A stepper motor's four winding ends have to reach its six-way plug socket. Design the small carrier that joins them; it sits inside the rear cap.

Coordinates are from the motor axis, with y towards the plug. The socket's pins are 0.5 mm square, six in a row at 2 mm pitch, on y = 20.7 and centred on x = 0. Two plastic pegs, 2 mm thick, stand at x = ±6.97, y = 16.8; their heads are later formed to 3 mm across. The winding ends are 0.41 mm wire and arrive from the axis side, 3 mm apart. They must be laid in without threading. The outer two connect to the pins at x = ±5 and the inner two to those at x = ±1, each on its own side; the other two pins stay free. Solder joints have 1.3 mm of room on the face away from the socket, within x = ±6.2 and up to y = 23.5.

The cap leaves room from y = 14.15 to 25.85. It is 14.3 mm wide at the outer end; further in, its sides follow |x| + y = 27. Height allows 1.1 mm. The plug is pushed and pulled by hand along y, against the cap's walls. Current is 1 A. Quantity: 100,000 a year.

Pins, pegs and wires meet on one flat piece, so a routed and drilled 1 mm FR4 board with copper tracks does the job, with 0.1 mm to spare in height.

The outer part is 14 mm wide and ends at y = 25.7, which leaves 0.15 mm to the cap at the sides and end. The pegs have only 0.05 mm of play in their holes, so they take the plug's pull first; the cap takes over if they give another 0.1 mm. Even 30 N would load the two pegs to only 30 / 6.28 = 4.8 MPa in shear, which the plastic bears.

A straight 14 mm strip would end in the middle of the peg holes. The inner part widens to 19 mm, leaving at least 1 mm of board round each 2.1 mm hole and keeping the formed heads fully on the surface. Its shoulders slope at 45 degrees to follow the cap.

Four notches, 1 mm wide and 1 mm deep, open on the inner edge at 3 mm pitch. Each wire is laid in sideways. The six pin holes are 0.75 mm, just over the 0.71 mm diagonal of a pin. Outline corners are rounded to 1.1 mm.

Bare laminate would connect no wire to a pin, so the face away from the socket (z = 0 in the model) carries copper: a solder pad 1.5 mm wide and 2.8 mm long behind each notch, a 1.4 mm pad round each pin hole, and four tracks from the notches to the pins at x = ±5 and ±1. The pads start 0.3 mm behind the notches, clear of the router, and the outer two stay 0.2 mm clear of the pegs' formed heads. Tracks 1 mm wide in 35 µm copper carry 1 A with a rise of less than 10 degrees. The copper ends at x = ±5.7 and y = 21.4, inside the room for solder joints, so its thickness takes nothing from the 0.1 mm to spare in height.

The model, in CadQuery:

```python
"""Board."""

from math import cos, radians, sin
import cadquery as cq

POLES = 8
PEG_R = 18.2
PINS = 6
PIN_PITCH = 2
PIN_HOLE_D = 0.75
PIN_Y = 20.7
BOARD_T, BOARD_W, BOARD_EARS, BOARD_IN, BOARD_OUT = 1, 14, 19, 14.3, 25.7
BOARD_NECK, BOARD_R, PEG_HOLE_D = 19.7, 1.1, 2.1
PAD_PITCH, PAD_Y = 3, 17  # open pads on the underside, for the winding's ends
PAD_W, PAD_L, PIN_PAD_D = 1.5, 2.8, 1.4
TRACK_W, COPPER_T = 1, 0.035
NOTCH_W, NOTCH_DEPTH = 1, 1  # each end is laid into a notch of the inner edge
POLE_ANGLE = 360 / POLES
PIN_XS = [PIN_PITCH * ((PINS - 1) / 2 - k) for k in range(PINS)]
PAD_XS = [PAD_PITCH * (1.5 - k) for k in range(4)]  # A+, B+, A-, B-
TRACK_XS = [PIN_XS[k] for k in (0, 2, 3, 5)]  # the pins that those pads are joined to


def turned(point, angle):
    c, s = cos(radians(angle)), sin(radians(angle))
    return (point[0] * c - point[1] * s, point[0] * s + point[1] * c)


PEG_POINTS = [turned((PEG_R, 0), 90 + side * POLE_ANGLE / 2) for side in (-1, 1)]
BOARD_SIDE = [(BOARD_EARS / 2, BOARD_IN), (BOARD_EARS / 2, BOARD_NECK - (BOARD_EARS - BOARD_W) / 2), (BOARD_W / 2, BOARD_NECK), (BOARD_W / 2, BOARD_OUT)]


def board_plate():
    notches = (
        cq.Workplane("XY")
        .pushPoints([(x, BOARD_IN) for x in PAD_XS])
        .slot2D(2 * NOTCH_DEPTH, NOTCH_W, 90)
        .extrude(BOARD_T)
    )
    return (
        cq.Workplane("XY")
        .polyline(BOARD_SIDE + [(-x, y) for x, y in BOARD_SIDE[::-1]])
        .close()
        .extrude(BOARD_T)
        .edges("|Z")
        .fillet(BOARD_R)
        .cut(notches)
    )


def copper_layer():
    """A pad behind each notch, a pad round each pin, and the four tracks between them."""
    half = TRACK_W / 2
    copper = (
        cq.Workplane("XY")
        .pushPoints([(x, PAD_Y) for x in PAD_XS])
        .rect(PAD_W, PAD_L)
        .extrude(-COPPER_T)
        .pushPoints([(x, PIN_Y) for x in PIN_XS])
        .circle(PIN_PAD_D / 2)
        .extrude(-COPPER_T)
    )
    for pad, pin in zip(PAD_XS, TRACK_XS):
        track = (
            cq.Workplane("XY")
            .polyline([(pad - half, PAD_Y), (pad + half, PAD_Y), (pin + half, PIN_Y), (pin - half, PIN_Y)])
            .close()
            .extrude(-COPPER_T)
        )
        copper = copper.union(track)
    return copper


result = (
    board_plate()
    # Copper, on the face away from the socket
    .union(copper_layer())
    .faces(">Z")
    .workplane(origin=(0, 0, 0))
    .pushPoints(PEG_POINTS)
    .hole(PEG_HOLE_D)
    .faces(">Z")
    .workplane(origin=(0, 0, 0))
    .pushPoints([(x, PIN_Y) for x in PIN_XS])
    .hole(PIN_HOLE_D)
)
```
